We need the floor plate of a robot's pedestal, 600 a year. A square steel column stands on it and is welded to it: 500 mm outside, corner radius 30, wall 8. The column and plate share one centre. Below is a flat concrete floor that we may drill to suit you. The pad is 600 mm square.

The arm above can tip the column with 7,800 N m in any direction, and the whole machine weighs 734 kg. The fitter tightens the anchors from inside the column, through one opening 260 wide and 220 high, centred 170 mm above your top face. It's a dry indoor room. Keep the weight down where the plate does no work.

The plate has to spread a tipping moment into the floor, so I want the anchors far out but still inside the column, where the fitter reaches them. Eight M20 holes of 22 mm sit on a 200 mm grid with the middle one left out. Six of them then work at 200 mm from the centre line: 7,800 / (6 × 0.2) = 6.5 kN each. Tipped over a corner, the outermost one takes 7,800 × 0.283 / 0.24 = 9.2 kN.

An anchor is 42 mm from the inside of the column's wall. Over a strip 100 mm wide and 25 mm thick that bends the plate to 9,200 × 42 / 10,400 = 37 MPa, so 25 mm is stiff as well as safe.

The outline is 520 mm square with 40 mm corners, which gives the weld a ledge of 10 mm all round the column and stays well within the pad. At the column's own 500 mm the plate would end flush with the wall and leave no ledge for a fillet weld outside, and inside the welder could only reach in through the openings. A 300 mm hole in the middle saves 14 kg and leaves 39 mm between its edge and the nearest anchor hole. S235 welds easily. Everything is a plain profile, so the laser cuts it in one go, and it is powder coated after welding.

The part in CadQuery (millimetres):

```python
"""Pedestal sole. Its underside is z = 0; the column stands on its top face, z = 25."""

import cadquery as cq

CLEAR = {3: 3.4, 4: 4.5, 5: 5.5, 6: 6.6, 8: 9, 10: 11, 12: 13.5, 16: 17.5, 20: 22}  # ISO 273


def grid(us, vs):
    return [(u, v) for u in us for v in vs]


COLUMN_W = 500
COLUMN_R = 30
WELD_LEDGE = 10  # all round the column, for the fillet weld outside
SOLE_T = 25
SOLE_HOLE = 300
ANCHORS = [spot for spot in grid((-200, 0, 200), (-200, 0, 200)) if spot != (0, 0)]  # at 7,800 N m six of them take 6.5 kN each; tipped over a corner, the outermost takes 9.2 kN

width = COLUMN_W + 2 * WELD_LEDGE

result = (
    cq.Workplane("XY")
    .rect(width, width)
    .extrude(SOLE_T)
    .edges("|Z")
    .fillet(COLUMN_R + WELD_LEDGE)
    .cut(cq.Workplane("XY").circle(SOLE_HOLE / 2).extrude(SOLE_T))
    .cut(cq.Workplane("XY").pushPoints(ANCHORS).circle(CLEAR[20] / 2).extrude(SOLE_T))
)
```
